A toy rover's battery box sits on two of these, one under each of its rails, and is pushed on by a child.

- Datum: the centre of the part's first 9 mm grid cell. It may fill three cells in a row, 27 × 9 × 9 mm.
- The rail lies alongside, its face 4.6 mm from the datum line. It has 5 mm holes at 0 and 18 mm along, with a 6.2 mm seat 0.9 mm deep at the mouth and a ledge for a catch 7.9 mm in. The room behind the ledge is 6.6 mm long, along the rail, and the box's floor shuts it 8.9 mm in.
- Pins of 5.08 mm cross the part at 0 and 18 mm, at right angles to the rail's holes. The set's standard hole is 5 mm with the same seat at both mouths. The cell at 9 mm should take a pin too.
- The box weighs about 130 g with its cells and sits tilted at 34°.
- Each connection to the rail should go home and come out at about 30 N, repeatedly.
- Needed: 200,000 a year.

The box has to snap on without loose pins, so the two pegs are moulded on the beam. That makes the whole piece acetal: the peg legs bend at every fitting, and acetal stands that better than the ABS of a plain beam.

Each peg is 5.08 mm thick, a light squeeze in the 5 mm hole. A 3 mm bore and a 1.3 mm slot, 7.5 mm deep, split it into two legs. Their barbs measure 5.76 mm over and catch 0.38 mm a side behind the rail's ledge. Ramps both ways let them out again. A 6 mm collar fills the seat at the root.

Three standard holes cross the beam, and tapered pockets between them even out the walls. In the mould, a slide along the pegs cores both bores.

The model, in CadQuery:

```python
"""Peg beam."""

import math
import cadquery as cq

PITCH = 9
GAP = 0.1  # a piece ends this far inside its grid cell
WIDTH = PITCH - 2 * GAP
DRAFT, OPEN_DRAFT = 0.6, 2  # on faces that fit, and in seats and pockets
LEAN = math.tan(math.radians(DRAFT))
HOLE_D, NOTCH = 5, (6, 1.5)
SEAT_D, SEAT_NOTCH, SEAT_DEPTH = 6.2, (6.8, 2.6), 0.9
SCALLOP, SCALLOP_DEPTH = ((0.9, 2.2), (2.3, 3.4)), 2.8  # half length and offset of a scallop's inner and outer edge
PIN_D, PIVOT_D, PIN_BORE, COLLAR_D = 5.08, 4.8, 3, 6  # a pin is snug in its hole, a pivot turns freely
BARB_D, BARB_W, BARB_RAMP, BARB_PLAY = 5.76, 3.2, 0.3, 0.03  # about 30 N push a pin home or draw it out, so that the kit comes apart
PIN_SLOT, PIN_SLOT_DEPTH = 1.3, 7.5


def turned(points):
    """A body of revolution about x through points (x, r)."""
    return cq.Workplane("XZ").polyline(points).close().revolve(360, (0, 0, 0), (1, 0, 0))


def pin_hole():
    """A notched hole along z, with a seat for a collar or barb at each mouth."""
    mouth = cq.Workplane("XY", origin=(0, 0, -WIDTH / 2))
    half = (
        mouth.circle((HOLE_D + WIDTH * LEAN) / 2).extrude(WIDTH / 2, taper=DRAFT)
        .union(mouth.slot2D(*NOTCH).extrude(WIDTH / 2, taper=DRAFT))
        .union(mouth.circle(SEAT_D / 2).extrude(SEAT_DEPTH, taper=OPEN_DRAFT))
        .union(mouth.slot2D(*SEAT_NOTCH).extrude(SEAT_DEPTH, taper=OPEN_DRAFT))
    )
    return half.mirror("XY", union=True)


def peg(root=0, d=PIN_D):
    """A split peg along x, from the border of two cells through one more. Each leg ends in a barb with a ramp both ways."""
    r, end, collar = d / 2, PITCH - GAP, GAP + SEAT_DEPTH - BARB_PLAY
    barb, tip = end - SEAT_DEPTH + BARB_PLAY, [(end, PIVOT_D / 2 - 0.05), (end, 0)]
    barbs = turned(
        [(barb, 0), (barb, r), (barb + BARB_RAMP, BARB_D / 2), (barb + BARB_RAMP + 0.1, BARB_D / 2), *tip]
    ).intersect(cq.Workplane("XY").box(3 * end, 2 * BARB_D, BARB_W))  # a barb stands out only where its leg can give
    body = turned(
        [(root, 0), (root, COLLAR_D / 2), (collar, COLLAR_D / 2), (collar, r), (barb + BARB_RAMP, r), *tip]
    )
    depth = end - max(root, 0)
    bore = turned(
        [(end, 0), (end, PIN_BORE / 2), (end - depth, PIN_BORE / 2 - depth * LEAN), (end - depth, 0)]
    )
    split = cq.Workplane("XY", origin=(end, 0, 0)).box(2 * PIN_SLOT_DEPTH, PIN_SLOT, 2 * BARB_D)
    return barbs.union(body).cut(bore).cut(split)


def scallops():
    """Pockets that core out a beam beside a place between its holes."""
    (short, inner), (long, outer) = SCALLOP
    depth = min(SCALLOP_DEPTH, WIDTH / 2 - 0.6)
    return (
        cq.Workplane("XY", origin=(0, 0, -WIDTH / 2))
        .polyline([(-short, inner), (short, inner), (long, outer), (-long, outer)])
        .close()
        .extrude(depth, taper=OPEN_DRAFT)
        .mirror("XY", union=True)
        .mirror("XZ", union=True)
    )


beam = (
    cq.Workplane("XY", origin=(PITCH, 0, 0))
    .placeSketch(cq.Sketch().rect(3 * PITCH - 2 * GAP, WIDTH).vertices().fillet(0.3))
    .extrude(WIDTH / 2, both=True, taper=DRAFT)
)

side_peg = peg(root=-0.3).rotate((0, 0, 0), (0, 0, 1), 90)
for x in (0, 2 * PITCH):
    beam = beam.union(side_peg.translate((x, PITCH / 2, 0)))

hole = pin_hole()
for k in range(3):
    beam = beam.cut(hole.translate((k * PITCH, 0, 0)))

pockets = scallops()
for x in (PITCH / 2, 1.5 * PITCH):
    beam = beam.cut(pockets.translate((x, 0, 0)))

result = beam
```
